The plate in a robot's foot ties the ankle bracket, the foot's shell and the rubber sole together. Seen from above, x runs sideways and y to the heel, from below the ankle.

- Ankle bracket, on top: x −30.5 to 9, y ±25. M4 threads at x −16 and 2, y ±14.
- Shell posts, on top: for M3-size screws from below, at x ±28, y −62; x ±27, y 30; x ±10, y −68.
- Shell opening: half-width 37 at y −42 and 36 at y 0, ends near y −102 and 50. Its rounded corners leave free an outline of half-width 34.8 at y −99.8 and 32.8 at y 47.8, with corner radii 28.8 and 24.8.
- Sole: rubber, covers the underside.
- Load: the whole 25 kg on the toe edge of one foot, doubled for a hard step.
- The other foot is the mirror image.
- 200 a year.

The toe load decides the thickness. The bracket holds only 39.5 of the plate's width, and the toe edge is 74.5 ahead of it. If that strip carried everything, 245 N × 74.5 mm / 105 mm³ = 173 MPa with a 4 mm plate, or 347 in a hard step. Aluminium 7075 yields near 500 MPa, so it springs back. The toe gives at least 1.3 mm under the static load.

All the features are plain through holes: four of 4.5 for the bracket and six of 3.4 for the shell. So the plate is cut by laser from sheet in one pass, and it fits the other foot when turned over. The outline has at least 0.3 of play in the shell's opening. It comes that close only at the rounded corners, and stands about 3 from the shell at the sides.

CAD program (CadQuery, mm):

```python
"""Sole plate. Turned over, it fits the other foot."""

import cadquery as cq

CLEARANCE = {2: 2.4, 2.5: 2.9, 3: 3.4, 4: 4.5}
FOOT_POSTS, INSTEP_POSTS = [(28, -62), (27, 30)], [(-10, -68), (10, -68)]
SOLE_PLATE, FOOT_SCREWS = 4, [(x, y) for x in (-16, 2) for y in (-14, 14)]


def foot_print(inset, thickness):
    return (
        cq.Workplane("XY")
        .polyline([
            (-39 + inset, -104 + inset),
            (39 - inset, -104 + inset),
            (37 - inset, 52 - inset),
            (-37 + inset, 52 - inset),
        ])
        .close()
        .extrude(thickness)
        .edges("|Z").edges("<Y").fillet(33 - inset)
        .edges("|Z").edges(">Y").fillet(29 - inset)
    )


def foot_posts():
    return [*FOOT_POSTS, *[(-x, y) for x, y in FOOT_POSTS], *INSTEP_POSTS]


result = (
    foot_print(4.5, SOLE_PLATE)
    .faces(">Z").workplane(origin=(0, 0, 0))
    .pushPoints(FOOT_SCREWS).hole(CLEARANCE[4])
    .pushPoints(foot_posts()).hole(CLEARANCE[3])
)
```
